- What it does: joins the piston rod of a robot's balancing cylinder to a crank pin.
- Datum: the centre of the pin's bearing.
- Bearing: spherical plain bearing, outer ring 75 mm across and 28 wide, to be held both ways and replaceable.
- Rod: its shoulder, 47 mm across, lies 102 mm from the datum. A stud M36 x 2, 42 mm long, projects from it and is tightened to 150 kN. The fillet at the stud's root is 37 mm across where it meets the shoulder.
- The eye swings in a slot that reaches 26 mm to one side of the datum and 32 mm to the other. The slot's floor is 58 mm from the pin's axis.
- Pull: up to 120 kN, changing with every move of the arm.
- 600 needed each year, for use in a dusty hall.

A flat shape with one bore and one thread suits flat bar: C45, 50 mm thick, milled to 48 mm on both faces and round the outline, then bored and tapped. The 48 mm leave 2 mm on the slot's tight side, and they back the rod's whole 47 mm shoulder.

The ring round the bearing is 110 mm across, 3 mm clear of the slot's floor. Toward the neck it swells to 56.1 mm from the pin's axis, which leaves 1.9 mm when the swing brings that part to the floor. Beside the bore about 1,730 mm² remain, so 120 kN gives a mean of 69 MPa. The neck, 58 x 48 mm less the M36 thread, has 1,766 mm² and 68 MPa. Eye and neck thus have the same mean stress, and a wide curve joins them. The bore's sides peak at about 2.5 times the mean, some 170 MPa. Even if the pull fell to nothing at every move, that would be 85 MPa each way, which normalised C45 bears without end.

The bearing is pressed in from one side against a 10 mm rim, and a circlip holds it from the other. The thread is 45 mm deep, so that the stud never bottoms before the shoulder seats. A plain mouth, 36 mm across, would ride on the 37 mm fillet at the stud's root and hold the shoulder off its seat. So the mouth is countersunk, 38 mm across at 90 degrees, which clears the fillet by 0.5 mm all round. The shoulder still bears on about 600 mm², where 150 kN presses with 250 MPa, which normalised C45 bears.

The part in build123d (millimetres):

```python
"""Rod eye. The origin lies on the pin's axis in the eye's lower face; the datum, the bearing's centre, is at z = 24. The rod comes from -x."""

import math
from collections import namedtuple
from build123d import *

STOCK = 4  # what a Land or Pad takes off, unless told
PRESS = 0.01
LEAD = 1  # lead-in chamfer
POINTED = 25  # larger drills leave a flat floor
PITCH = {3: 0.5, 4: 0.7, 5: 0.8, 6: 1, 8: 1.25, 10: 1.5, 12: 1.75, 14: 1.5, 16: 2, 18: 1.5, 22: 1.5, 36: 2, 95: 2}
TAP_DRILL = {3: 2.5, 4: 3.3, 5: 4.2, 6: 5, 8: 6.8, 10: 8.5, 12: 10.2, 14: 12.5, 16: 14, 18: 16.5, 22: 20.5, 36: 34}
Clip = namedtuple("Clip", "groove wide thick band lug")  # the groove's diameter and width; the ring's section, and how far its lugs stand from the groove's floor
CIRCLIPS = {17: Clip(16.2, 1.1, 1, 2.3, 3.8), 20: Clip(19, 1.3, 1.2, 2.6, 4), 40: Clip(37.5, 1.85, 1.75, 4.4, 6), 45: Clip(42.5, 1.85, 1.75, 4.7, 6.7), 50: Clip(47, 2.15, 2, 5.1, 6.9),
            60: Clip(57, 2.15, 2, 5.8, 7.4),  # by shaft, DIN 471
            75: Clip(78, 2.65, 2.5, 6.6, 7.8), 90: Clip(93.5, 3.15, 3, 7.6, 8.6), 30: Clip(31, 1.6, 1.5, 2.3, 0)}  # by bore, DIN 472; the last is a snap ring SB, which has no lugs
GROOVE_WIDE = 4
GROOVE_DEEP = 2.4
WAYS = {"+X": (1, 0, 0), "-X": (-1, 0, 0), "+Y": (0, 1, 0), "-Y": (0, -1, 0), "+Z": (0, 0, 1), "-Z": (0, 0, -1)}
Land = namedtuple("Land", "at inner outer stock", defaults=[STOCK])  # a machined ring face
Pad = namedtuple("Pad", "at length width stock", defaults=[STOCK])  # a machined flat
Bore = namedtuple("Bore", "at radius depth cored lead", defaults=[0, LEAD])  # from its mouth inward; cored: the radius before
Groove = namedtuple("Groove", "at radius")  # in a face, for an O-ring
Recess = namedtuple("Recess", "at radius depth")  # in a bore's wall, from its near flank inward
Holes = namedtuple("Holes", "at spots d depth kind", defaults=["drill"])  # drill, jig (118 degree point), spot (flat floor), ream, tap, tap through


def on(way, x=0, y=0, z=0):
    """The plane at a point that looks along an axis, or at an angle from +x toward +z."""
    if way in WAYS:
        return Plane((x, y, z), (0, 1, 0) if "X" in way else (1, 0, 0), WAYS[way])
    return Plane((x, y, z), (0, 1, 0), (math.cos(math.radians(way)), 0, math.sin(math.radians(way))))


def four(x, y):
    return [(x, y), (-x, y), (-x, -y), (x, -y)]


def outline(corners, at=Plane.XY):
    """A sketch through corners (u, v) or (u, v, radius)."""
    points, bends = [Vector(*c[:2]) for c in corners], []
    for k, here in enumerate(points):
        back, ahead = points[k - 1] - here, points[(k + 1) % len(points)] - here
        if len(corners[k]) < 3 or not corners[k][2]:
            bends.append([here])
            continue
        half = math.radians(back.get_angle(ahead)) / 2
        run = min(corners[k][2] / math.tan(half), 0.48 * back.length, 0.48 * ahead.length)
        back, ahead = back.normalized(), ahead.normalized()
        bends.append([here + back * run, here + (back + ahead).normalized() * run * math.tan(half) * (1 / math.sin(half) - 1), here + ahead * run])
    edges = []
    for bend, following in zip(bends, bends[1:] + bends[:1]):
        edges += [Edge.make_three_point_arc(*bend)] if len(bend) == 3 else []
        edges.append(Edge.make_line(bend[-1], following[0]))
    return at * Face(Wire(edges))


def oblong(length, width, radius=0, x=0, y=0):
    return [(x + u, y + v, radius) for u, v in four(length / 2, width / 2)]


def drilled(holes):
    """Diameter and depth of the drill that goes first."""
    if "tap" in holes.kind:
        return TAP_DRILL[holes.d], holes.depth + (3 * PITCH[holes.d] if holes.kind == "tap" else 1)
    return (holes.d - 0.3, holes.depth + 2) if holes.kind == "ream" else (holes.d, holes.depth + (holes.kind == "drill"))


def cutters(cut):
    """The solids that one machined feature takes away."""
    if isinstance(cut, Pad):
        return [Solid.extrude(outline(oblong(cut.length, cut.width), cut.at), cut.at.z_dir * (cut.stock + 1))]
    if isinstance(cut, Land):
        profile = [(cut.inner, 0), (cut.outer, 0), (cut.outer, cut.stock + 1), (cut.inner, cut.stock + 1)]
    elif isinstance(cut, Groove):
        profile = oblong(GROOVE_WIDE, 2 * GROOVE_DEEP, x=cut.radius)
    elif isinstance(cut, Recess):
        profile = [(0, -cut.depth), (cut.radius, -cut.depth), (cut.radius, 0), (0, 0)]
    elif isinstance(cut, Bore):
        mouth = [(cut.radius, -cut.lead), (cut.radius + cut.lead, 0)] if cut.lead else []
        profile = [(0, -cut.depth), (cut.radius, -cut.depth), *mouth, (cut.radius + cut.lead, 1), (0, 1)]
    elif cut.kind == "spot":
        profile = [(0, -cut.depth), (cut.d / 2, -cut.depth), (cut.d / 2, 2), (0, 2)]
    else:
        d, deep = drilled(cut)
        wall = [(d / 2, -cut.depth), (cut.d / 2, -cut.depth)] if d != cut.d else []
        profile = [(0, -deep - d / 2 * math.tan(math.radians(31 if cut.kind == "jig" else 20 * (d <= POINTED)))), (d / 2, -deep), *wall, (cut.d / 2, 2), (0, 2)]
    tool = Solid.revolve(outline(profile, Plane.XZ), 360, Axis.Z)
    return [tool.moved(cut.at.location * Pos(*spot)) for spot in (cut.spots if isinstance(cut, Holes) else [(0, 0)])]


def machine(cuts):
    """Cuts the features in their order; those that lie apart are cut together."""
    tools = []
    for cut in cuts.values():
        for tool in cutters(cut):
            box = tool.bounding_box(optimal=False)
            tools.append((tool, box, max((rank + 1 for _, other, rank in tools if box.overlaps(other)), default=0)))
    for k in sorted({rank for *_, rank in tools}):
        add([tool for tool, _, rank in tools if rank == k], mode=Mode.SUBTRACT, clean=False)


CRANK_BEARING = (50, 75, 35, 28, 66)
EYE_NECK = 102
ROD_THREAD = 36
ROD_STUD = 42
ROD_EYE_R, ROD_EYE_WIDE = 55, 48
ROD_EYE = [(x, s * y, r) for s in (-1, 1) for x, y, r in [(-EYE_NECK, 29, 3), (-49, 29, 30), (-23, ROD_EYE_R, 53), (23, ROD_EYE_R, 53), (ROD_EYE_R, 23, 53)][::-s]]
ROD_EYE_RIM = (ROD_EYE_WIDE - CRANK_BEARING[3]) / 2
ROD_EYE_CUTS = {"bearing seat": Bore(on("+Z", z=ROD_EYE_WIDE), CRANK_BEARING[1] / 2 - PRESS, ROD_EYE_WIDE - ROD_EYE_RIM), "shoulder": Bore(on("+Z", z=ROD_EYE_RIM), 34.5, ROD_EYE_RIM + 0.5, lead=0),
                "circlip groove": Recess(on("+Z", z=ROD_EYE_WIDE - ROD_EYE_RIM + CIRCLIPS[75].wide), CIRCLIPS[75].groove / 2, CIRCLIPS[75].wide),
                "rod thread": Holes(on("-X", -EYE_NECK, 0, ROD_EYE_WIDE / 2), [(0, 0)], ROD_THREAD, ROD_STUD + 3, "tap"),
                "thread countersink": Bore(on("-X", -EYE_NECK, 0, ROD_EYE_WIDE / 2), TAP_DRILL[ROD_THREAD] / 2, 3, lead=2)}  # 38 across, clear of the 37 fillet at the stud's root
corners = ROD_EYE
thick = ROD_EYE_WIDE
cuts = ROD_EYE_CUTS
holes = ()
windows = ()

with BuildPart() as part:
    with BuildSketch():
        add(outline(corners))
        for window in windows:
            add(outline(window), mode=Mode.SUBTRACT)
        for spots, d in holes:
            with Locations(*spots):
                Circle(d / 2, mode=Mode.SUBTRACT)
    extrude(amount=thick, dir=(0, 0, 1))
    machine(cuts)

result = part.part
```
